This is the deck of a quadcopter: a battery pack sits on it, held by a 20 mm strap that passes under the plate at y = 0. Pack and load pull with 60 N at worst.

From the craft's middle, nose toward −y, in mm: M3 standoffs meet the underside at (±15.5, −69), (±10, ±35) and (±10, 85), and nothing may stand proud on top. Electronics screws, 3 mm thick, rise at (±15.25, ±15.25) to your top face. Upright 2.5 mm camera sheets at x = ±10.75 want locating fore and aft by 2.4 mm long tabs at y = −49 and −61, 2.2 mm high. A 14 mm lens pivots at y = −74.5, 11 mm below the underside, and swings up past the front edge. At the tail, leave the middle open behind y = 84 for an antenna tower. 1,200 a year.

The strap loads the deck halfway between posts 70 mm apart. I rout it from 2.5 mm aluminium 7075-T6, deep enough for countersunk M3 heads 6 mm across, so the pack lies flat.

The waist is 25.4 mm wide, which passes the electronics screws with 1 mm each side. Twelve triangular windows make it a truss with diagonals about 2.5 mm wide. At the thinnest section, with corners taken as sharp, 8.4 mm of metal is left: 30 × 33.6 / 8.75 = 115 MPa, well under yield.

The front edge is notched about 18 mm wide, so the lens can tilt up between two horns. Slots of 5 × 2.5 mm take the camera tabs with 0.1 mm of play lengthways and more across; there are three a side, of which the tabs use the outer two. Two rear horns reach round the tail standoffs and leave the middle open for the tower. Further slots and windows lighten nose and tail.

CAD program (CadQuery, mm):

```python
"""Top plate."""

import math
import cadquery as cq

PLATE_T = 2.5
NOSE_POST, MID_POST, TAIL_POST = (15.5, -69), (10, 35), (10, 85)
M3_HOLE = 3.2
SINK_D = 6  # head of a DIN 7991 M3 screw
CORNER = 1.1  # least inside radius of the routed plates
WAIST = [(12.7, -27, 3), (12.7, 27, 3), (15.7, 32, 3), (15.7, 38, 3), (11, 44.5, 4)]
TOP = [(0, -70.3, 0), (8.5, -70.3, 7), (9.3, -78.5, 1), (13.5, -78.5, 3), (20.7, -70.5, 6), (19, -63.5, 5), (14.8, -59.5, 3), (15, -43, 4), (16.2, -40, 3), (16.2, -32, 3),
       *WAIST, (10.7, 68, 5), (14.3, 77, 3), (14.3, 87, 4), (7.7, 92.3, 0.8), (5.5, 84, 2), (0, 82.5, 4)]
TRUSS_Y = 15  # the two braced bays of the deck lie this far either side of the middle
TRUSS_SIDE = [(2.4, 0, CORNER), (9.4, -9, CORNER), (9.4, 9, CORNER)]
TRUSS_END = [(1.3, 2.6, CORNER), (9.8, 13.6, CORNER), (1.3, 13.6, CORNER)]
LEAD_SLOT = [(0, 41, 2), (5.5, 45, 2), (3.7, 64, 2.5), (0, 64, 0)]
NOSE_SLOT = [(0, -47.5, 0), (8, -47.5, CORNER), (5.5, -43.8, CORNER), (0, -43.8, 0)]
NOSE_WINDOW = [(2, -65.5, CORNER), (7.7, -66.5, CORNER), (5.7, -56.5, CORNER)]
OVALS, OVAL, TAIL_SLOT_L = (-49, -55, -61), (5, 2.5), 4.4
TAIL_HOLE, TAIL_HOLE_Y, TAIL_SLOT_X = 7.5, 75, 6.8
CAMERA_W = 19
CHEEK_X = (CAMERA_W + PLATE_T) / 2


def rounded(corners):
    """A plate through corners (x, y, radius)."""
    points = [cq.Vector(x, y, 0) for x, y, _ in corners]
    bends = []
    for k, (p, (_, _, r)) in enumerate(zip(points, corners)):
        a, b = (p - points[k - 1]).normalized(), (points[(k + 1) % len(points)] - p).normalized()
        turn = a.getAngle(b)
        if turn < 1e-6:
            continue
        back, inset = r * math.tan(turn / 2), r / math.cos(turn / 2) - r
        bends.append((p - a * back, p + (b - a).normalized() * inset, p + b * back))
    outline = cq.Workplane("XY").moveTo(bends[-1][2].x, bends[-1][2].y)
    for start, middle, end in bends:
        outline = outline.lineTo(start.x, start.y)
        if (start - end).Length > 1e-6:
            outline = outline.threePointArc((middle.x, middle.y), (end.x, end.y))
    return outline.close().extrude(PLATE_T)


def flipped(corners, sx=-1, sy=1):
    return [(sx * x, sy * y, r) for x, y, r in corners]


def about_y(half):
    return half + flipped([c for c in half[::-1] if c[0]])


def pair(at):
    return [(-at[0], at[1]), at]


def four(at):
    return pair((at[0], -at[1])) + pair(at)


END_POSTS = pair(NOSE_POST) + pair(TAIL_POST)


def truss():
    """The twelve triangular windows of the waist."""
    shapes = [TRUSS_SIDE, TRUSS_END, flipped(TRUSS_END, 1, -1)]
    return [rounded(flipped(s, sx)).translate((0, y, 0)) for y in (-TRUSS_Y, TRUSS_Y) for sx in (-1, 1) for s in shapes]


plate = rounded(about_y(TOP))
for window in [*truss(), rounded(about_y(LEAD_SLOT)), rounded(about_y(NOSE_SLOT)), rounded(NOSE_WINDOW), rounded(flipped(NOSE_WINDOW))]:
    plate = plate.cut(window)

result = (
    plate.copyWorkplane(cq.Workplane("XY", origin=(0, 0, PLATE_T)))
    .pushPoints([p for y in OVALS for p in pair((CHEEK_X, y))])
    .slot2D(*OVAL)
    .cutThruAll()
    .pushPoints([(0, TAIL_HOLE_Y)])
    .hole(TAIL_HOLE)
    .pushPoints(pair((TAIL_SLOT_X, TAIL_HOLE_Y)))
    .slot2D(TAIL_SLOT_L, 2 * CORNER, 90)
    .cutThruAll()
    .pushPoints(END_POSTS + four(MID_POST))
    .cskHole(M3_HOLE, SINK_D, 90)
)
```
